- Supports the front of a vacuum robot on hard floors and carpet, and must slip sideways quietly when the robot turns.
- Runs on a fixed steel pin, Ø2, whose axis is 5.5 mm above the floor.
- Sits in an opening 11.8 long (along the pin) and 11.7 across.
- Load up to 12 N; robot speed 0.3 m/s. No lubrication: grease would gather dust.
- Must not mark wooden floors.
- Hair and grit get in. 200,000 a year.

The pin's height makes the diameter 11 mm, and the opening leaves room for a length of 11. At 0.3 m/s the roller turns 8.7 times a second, which is 0.055 m/s at the pin. Only the middle half of the bore is cylindrical, so the pressure is 12/(2 × 5.5) = 1.1 MPa. Acetal bears that dry on steel, and it moulds to size in one shot.

The tread is a barrel that falls from 11 mm at the middle to 8.4 at the ends. It touches the floor over a short width and has no edge there to scrape when the robot turns on the spot.

The bore is 2.25 in the middle and opens to 2.45 at both ends. This gives the core pins draft, and lets grit work its way out. The mould parts at the crown.

The model, in CadQuery:

```python
"""Front roller. The origin is its centre, 5.5 above the floor, and z runs along the pin."""

import cadquery as cq

FRONT_ROLLER_D = 11
FRONT_ROLLER_LENGTH = 11


def barrel(d, length, end_d, bore):
    return (
        cq.Workplane("XZ")
        .moveTo(end_d / 2, -length / 2)
        .threePointArc((d / 2, 0), (end_d / 2, length / 2))
        .lineTo(bore / 2 + 0.1, length / 2)
        .lineTo(bore / 2, length / 4)
        .lineTo(bore / 2, -length / 4)
        .lineTo(bore / 2 + 0.1, -length / 2)
        .close()
        .revolve(360, (0, 0, 0), (0, 1, 0))
    )


def make_front_roller():
    return barrel(FRONT_ROLLER_D, FRONT_ROLLER_LENGTH, 8.4, 2.25)


result = make_front_roller()
```
